Water drips from the greenhouse roof onto the top of our vertical lift, where a bearing block sits inside a channel with a sheet cover. Please close the joints between them from above.

Measured from the lift screw's axis, the channel and cover together are 72 wide and reach from y = −25 in front to y = 31 behind; their tops are level with the block's. On each side a slot stays open between cover and channel, from y = −2 to 4 and right up to the top, for the lift's carriage. The block offers two M3 threads, 7 deep, at (±14, 14). A cable chain moves up and down beside the lift, from x = 50 outward. No load but a careless hand. One per robot, 30 robots a year.

A flat plate that overhangs the joints is all that's needed, if it reaches out far enough for drips to fall off its edge instead of running into the gaps.

It measures 84 by 68. That is 6 mm over on all four sides. At x = 42 it stays 8 clear of the cable chain.

A hanging drop sets that size, as it is about 5 mm wide. Under a plate only 1 mm over, it would lack 4 of its room, touch the wall and be drawn into the joints and the side slots. With 6 it hangs 1 clear of the wall, and falls.

I cut it by laser from 1.9 mm 5052, stiff enough for a hand to lean on, and anodise it against the damp. Two 3.4 mm holes match the block's threads, and the corners are rounded by 3, since people reach past them. There are no bends, so there is nothing to set up for 30 pieces.

CAD program (build123d, mm):

```python
"""Lift cap. It keeps drips out of the lift."""

from build123d import *

UP = (0, 0, 1)
SIDES = (1, -1)  # left and right, as the robot faces
CUT = Mode.SUBTRACT
SHEET = 1.9
CLEAR = {2: 2.4, 2.5: 2.9, 3: 3.4, 4: 4.5, 5: 5.5, 6: 6.6, 8: 9}
LIFT_W = 72
LIFT_FRONT = -25
LIFT_BACK = 31
OVERHANG = 6  # a hanging drop, about 5 wide, stays clear of the walls
CAP_HOLES = [(s * 14, 14) for s in SIDES]


def rods(points, way, d, length, mode=Mode.ADD):
    with Locations(*[Plane(Vector(p), z_dir=way) for p in points]):
        Cylinder(d / 2, length, align=(Align.CENTER, Align.CENTER, Align.MIN), mode=mode)


def holes(points, way, d, depth):
    rods(points, way, d, depth, CUT)


def level(points, z):
    return [(x, y, z) for x, y in points]


def shape(points, plane=Plane.XY, r=0.0):
    """A polygon, its corners rounded."""
    with BuildSketch(plane) as sketch:
        Polygon(*points, align=None)
        if r:
            fillet(sketch.vertices(), r)
    return sketch.sketch


def prism(points, plane, length, r=0.0, mode=Mode.ADD):
    extrude(shape(points, plane, r), amount=length, dir=plane.z_dir, mode=mode)


def slab(x0, x1, y0, y1, plane, length, r=0.0, mode=Mode.ADD):
    prism([(x0, y0), (x1, y0), (x1, y1), (x0, y1)], plane, length, r, mode)


with BuildPart() as part:
    slab(-LIFT_W / 2 - OVERHANG, LIFT_W / 2 + OVERHANG, LIFT_FRONT - OVERHANG, LIFT_BACK + OVERHANG, Plane.XY, SHEET, 3)
    holes(level(CAP_HOLES, 0), UP, CLEAR[3], SHEET)

result = part.part
```
